We need a hub that joins a drive wheel to its gearmotor on an indoor service robot; 240 a year. Measure from the shoulder of the motor's shaft, outward.

- Shaft: 15 mm across, 34 mm long, with an M6 thread in its end. A 5 x 5 x 25 key to DIN 6885 lies from 4 to 29 mm.
- A washer, 22 mm across, and an M6 screw close the shaft's end.
- Wheel: its inner face sits at 27 mm. The web is 8 mm thick, with a pilot bore of 30 mm and four 6.6 mm holes on a 46 mm circle for M6 x 16 screws.
- Gearmotor screw heads reach out to 4 mm, from a radius of 36 mm outward.

The wheel carries up to 200 N, and the motor peaks at 14 N m in both directions. Floors are mopped, so expect damp.

Torque has to pass from a key to four screws, and the wheel must run true to the shaft. One turned piece does both, because bore, pilot and seat are all round the same axis. Free-cutting steel turns and taps easily, and zinc keeps off the damp.

The body is 30 mm across, to fit the wheel's pilot bore. A flange of 60 x 9 mm has its outer face at 27 mm, which leaves an 8 mm pilot, as long as the web is thick. Its four M6 threads go right through, and the screws reach 8 mm into them.

The hub is 35 mm long, 1 mm more than the shaft, so the end washer clamps the hub and not the shaft. The keyway runs the full length, so it can be broached. At 14 N m the key presses with 1,870 N on about 2 x 20 mm, or 47 MPa. Beyond the keyway 5.2 mm of wall remains.

CAD program (CadQuery, mm):

```python
"""Wheel hub."""

import cadquery as cq

WHEEL_X = 200
WHEEL_PCD = 46
GEAR_X = 166
SHAFT_D = 15
SHAFT_SHOULDER = 7
KEY_W = 5
KEYWAY_TO = 9.8
HUB_D = 30
HUB_L = 35
HUB_FLANGE_D = 60
HUB_FLANGE_T = 9
HUB_X = GEAR_X + SHAFT_SHOULDER

HUB_SEAT = WHEEL_X - HUB_X

flange = cq.Workplane("XY", origin=(0, 0, HUB_SEAT)).circle(HUB_FLANGE_D / 2).extrude(-HUB_FLANGE_T)
keyway = cq.Workplane("XY").box(KEYWAY_TO, KEY_W, HUB_L, centered=(False, True, False))

hub = (
    cq.Workplane("XY")
    .circle(HUB_D / 2)
    .extrude(HUB_L)
    .union(flange)
    .faces(">Z")
    .workplane(origin=(0, 0, 0))
    .hole(SHAFT_D)
    .faces("<Z or >Z")
    .edges()
    .chamfer(0.5)
    .cut(keyway)
    .faces(">Z")
    .workplane(origin=(0, 0, 0))
    .polarArray(WHEEL_PCD / 2, 45, 360, 4)
    .hole(6)
)

result = hub
```
